High on the handle of a hand-held pipette, one piece must help three screws keep the two handle shells together and let the 300 g pipette hang on the user's forefinger, with a jerk taken as 15 N. Measured from the knee of the handle's back line, which leans 19.5° forward, the shells offer a seat sunk 0.5 mm, 72.5 to 87.1 mm up vertically, 28 mm wide with a half-elliptical back and ending 39.5 mm forward of the back line; each flank has a groove 94.2 to 102.8 mm along the lean, 35.4 to 37.5 mm forward and 0.85 mm deep. It goes on from behind once the shells are closed, is wiped with 70% ethanol, and 2,000 are needed a year.

Because it goes on from behind, the piece is a C that wraps the round back and leaves the front open. I mould it in ABS, which can spread and spring back. The side walls are 1.2 mm thick at the bottom and 1.5 mm at the top.

Each end carries an 8 mm long lip that stands 0.75 mm into its groove. The lip's front is a ramp, so pushing forward spreads the C; its rear face is steep and bears on the groove's rear wall, so the ring doesn't slide back off.

The hook grows out of the same piece and reaches about 14 mm behind the handle, curved underneath for the forefinger. Left solid it would be a thick lump that sinks as it cools. I core it from inside the C, where the hollow is hidden against the handle and its core can draw forward between the two ends.

The part in build123d (millimetres):

```python
"""Ring.

x runs up along the tips' axis, y forward and z across. The knee of the back line lies at x 42.5, y -2.8; the foot is what the shells form below it.
In the handle, s runs up its back from the knee and n toward its front.
"""

from math import cos, radians, sin, tan
from build123d import *

LEAN, FOOT_TAPER = 19.5, 4  # handle against the tips' axis; flanks of the foot
KNEE_X = 42.5
KNEE_Y = -2.8
TOE_Y = 121
HALF = 14.5
RING_X0, RING_X1, RING_END_N, RING_T, RING_SEAT = 115, 129.6, 39.3, 1.5, 0.5
RING_LIP_N, RING_LIP_S, RING_LIP = 35.5, (94.5, 102.5), 0.75
HOOK = [(115.1, 21.6), (118.5, 21.4), (121.5, 19), (124, 15.4), (126, 13.9), (127.5, 13.6), (128.8, 14), (129.5, 15)]  # x, y of its back


def half(x):
    """Half the thickness of the foot at x."""
    return HALF - (KNEE_X - x) * tan(radians(FOOT_TAPER))


def back(x):
    """y of the back at x."""
    return KNEE_Y + (x - KNEE_X) * (tan(radians(LEAN)) if x > KNEE_X else KNEE_Y / KNEE_X)


GRIP = Plane((KNEE_X, KNEE_Y, 0), x_dir=(cos(radians(LEAN)), sin(radians(LEAN)), 0), z_dir=(0, 0, 1))  # s, n, z
ACROSS = Plane(GRIP.origin, x_dir=GRIP.y_dir, z_dir=GRIP.x_dir)  # n, z, s
FRONT = Plane(GRIP.origin, x_dir=GRIP.z_dir, z_dir=GRIP.y_dir)  # z, s, n


def prism(points, z0, z1, draft=0, on=Plane.XY, r=0):
    """A polygon drawn at z0 and extruded to z1; it narrows on the way by the draft, and r rounds its corners."""
    with BuildPart() as part:
        with BuildSketch(on.offset(z0)):
            Polygon(*points, align=None)
        extrude(amount=abs(z1 - z0), dir=on.z_dir * (1 if z1 > z0 else -1), taper=draft)
        if r:
            fillet([e for e in part.edges() if abs((e % 0).dot(on.z_dir)) > 0.5], r)
    return part.part


def flipped(shape):
    return shape.mirror(Plane.XY)


def d_section(on, rear, reach, width, end, flare=0):
    """A half ellipse from rear, reach long and +-width wide, with straight sides to end."""
    x = rear + reach
    with BuildSketch(on) as section:
        with BuildLine():
            Bezier((x, -width), (x - 2 * reach, -width), (x - 2 * reach, width), (x, width), weights=[3, 1, 1, 3])
            Polyline((x, width), (end, width + flare), (end, -width - flare), (x, -width))
        make_face()
    return section.sketch.face()


def lofted(*sections, ruled=True):
    return Solid.make_loft([face.outer_wire() for face in sections], ruled)


def flank_section(x, inset, reach=None):
    slant = inset / cos(radians(LEAN))
    return d_section(Plane.YZ.offset(x), back(x) + slant, (reach or HALF) - slant, min(half(x), HALF) - inset, TOE_Y + 10)


def ring_end(x, more=0.0):
    return x, back(x) + (RING_END_N + more) / cos(radians(LEAN))


def hook_body(inset):
    sections = [d_section(Plane.YZ.offset(x), y + inset, back(x) + HALF - y - inset, HALF - RING_SEAT + RING_T + 0.1 - inset - (RING_X1 - x) * 0.014, 80) for x, y in HOOK]
    return lofted(*sections, ruled=False)


def hook_hollow():
    """Cores the hook out from inside the ring, square to the handle."""
    rows = [(-10.4, 85.4, 1.1, 3.5), (-6.5, 85.9, 2.1, 7), (-1.5, 86.2, 3.6, 10.2), (5, 87, 4.5, 11.2), (60, 87, 5.3, 12)]  # n, s, half sizes
    sections = []
    for n, s, high, wide in rows:
        with BuildSketch(FRONT.offset(n)) as section:
            with Locations((0, s)):
                RectangleRounded(2 * wide, 2 * high, 0.9 * high)
        sections.append(section.sketch.face())
    return lofted(*sections)


def ring_bore():
    return lofted(flank_section(RING_X0 - 1, RING_SEAT - 0.25), flank_section(RING_X1 + 1, RING_SEAT - 0.04))


with BuildPart() as ring:
    add(hook_body(0))
    add([ring_bore(), hook_hollow()], mode=Mode.SUBTRACT)
    add(prism([ring_end(RING_X0 - 1, -0.2), ring_end(RING_X1 + 1), (RING_X1 + 1, 90), (RING_X0 - 1, 90)], -20, 20), mode=Mode.SUBTRACT)
    lip = prism([(RING_LIP_N, HALF), (RING_LIP_N, HALF - RING_SEAT - RING_LIP), (RING_LIP_N + 0.5, HALF - RING_SEAT - RING_LIP), (RING_LIP_N + 2.2, HALF)], *RING_LIP_S, 0.5, ACROSS)
    add([lip, flipped(lip)])

result = ring.part
```
